- Job: the long, narrow part of a trombone bell. It carries the air from the tuning slide to the flare.
- Datum: its small end face.
- Small end: soldered into a ferrule of 21.1 mm bore, 9.5 mm deep. The slide leg ahead has a 19 mm bore; the bell may not be narrower than that, and may only widen.
- Large end: joins the flare 437 mm from the datum, at 78 mm inside diameter, with the wall there about 26° to the axis.
- A brace foot, hollowed to 14.75 mm radius and 34 mm long, is soldered on, centred 169 mm from the datum.
- Loads: 0.15 bar of breath; about 10 N of weight when the instrument stands on its rim.
- Mass: at most 300 g. It is held in the hand and gets sweat and damp breath.
- 150 a year.

The loads are tiny: 0.15 bar in the widest part gives about 1 MPa. Mass and forming therefore set the wall. At 0.6 mm in C260 brass the stem weighs about 250 g; at 0.8 mm it would be about 340 g and over the limit.

A piece this long and narrow can't sensibly be spun from a disc. A flat pattern is wrapped round a rod, its edges are notched together, brazed and rolled flush, and the tube is annealed and spun down tight on a tapered mandrel. The mandrel has to come out again, so the profile only ever widens.

The first 9.5 mm is parallel, 21 mm outside, to sit in the ferrule with 0.1 mm for solder. Its 19.8 mm bore is a small step up from the 19 mm ahead. Below that the bore opens slowly. At the brace the outside radius is 14.7 mm, which fits the 14.75 mm foot. Most of the widening comes in the last 100 mm.

CAD program (CadQuery, mm):

```python
"""Bell stem. Wrapped from a flat pattern.

The small end face, the brief's datum, is at z = 494 and the stem widens downward; z = 0 is where the bell's rim stands.
"""

import math

import cadquery as cq

MAIN_LAP = 9.5
BELL_D, BELL_WALL, RIM_WIRE = 216, 0.6, 3
BELL_JOINT = 494
STEM_LENGTH = 430  # along the wall, from the ferrule to the brazed seam with the flare
BELL_BORE = [(9.9, BELL_JOINT - MAIN_LAP), (11.4, 415), (14.1, 325), (17.4, 237), (22.6, 146), (27.6, 99),
             (32.6, 75), (42.5, 51), (54, 36), (68, 23.5), (86, 10.5)]
RIM_SLOPE = 27
RIM_R = RIM_WIRE / 2 + BELL_WALL
RIM_CENTRE = cq.Vector(BELL_D / 2 - RIM_R, RIM_R)


def bell_curve():
    """The line of the mandrel, from the ferrule to where the rim starts."""
    slope = math.radians(RIM_SLOPE)
    rim = RIM_CENTRE - cq.Vector(math.sin(slope), math.cos(slope)) * RIM_R
    return cq.Edge.makeSpline(
        [*(cq.Vector(*p) for p in BELL_BORE), rim],
        tangents=[cq.Vector(0, -1), cq.Vector(math.cos(slope), -math.sin(slope))],
    )


def bell_wall(start, end, wall):
    """The inside (wall 0) or outside of the bell, between two lengths along it: points and end tangents."""
    curve = bell_curve()
    places = [(start + (end - start) * k / 30) / curve.Length() for k in range(31)]
    points = []
    for u in places:
        along = curve.tangentAt(u)
        points.append(curve.positionAt(u) + cq.Vector(-along.y, along.x) * wall)
    return points, [curve.tangentAt(places[0]), curve.tangentAt(places[-1])]


inside, tangents = bell_wall(0, STEM_LENGTH, 0)
outside, _ = bell_wall(0, STEM_LENGTH, BELL_WALL)

# Both sides run from the ferrule down, so that the splines keep the same form
result = (
    cq.Workplane("XZ")
    .moveTo(inside[0].x, BELL_JOINT)
    .lineTo(inside[0].x, inside[0].y)
    .spline(inside, tangents=tangents)
    .lineTo(outside[-1].x, outside[-1].y)
    .spline(outside, tangents=tangents)
    .moveTo(outside[0].x, outside[0].y)
    .lineTo(outside[0].x, BELL_JOINT)
    .lineTo(inside[0].x, BELL_JOINT)
    .wire()
    .revolve(360, (0, 0, 0), (0, 1, 0))
)
```
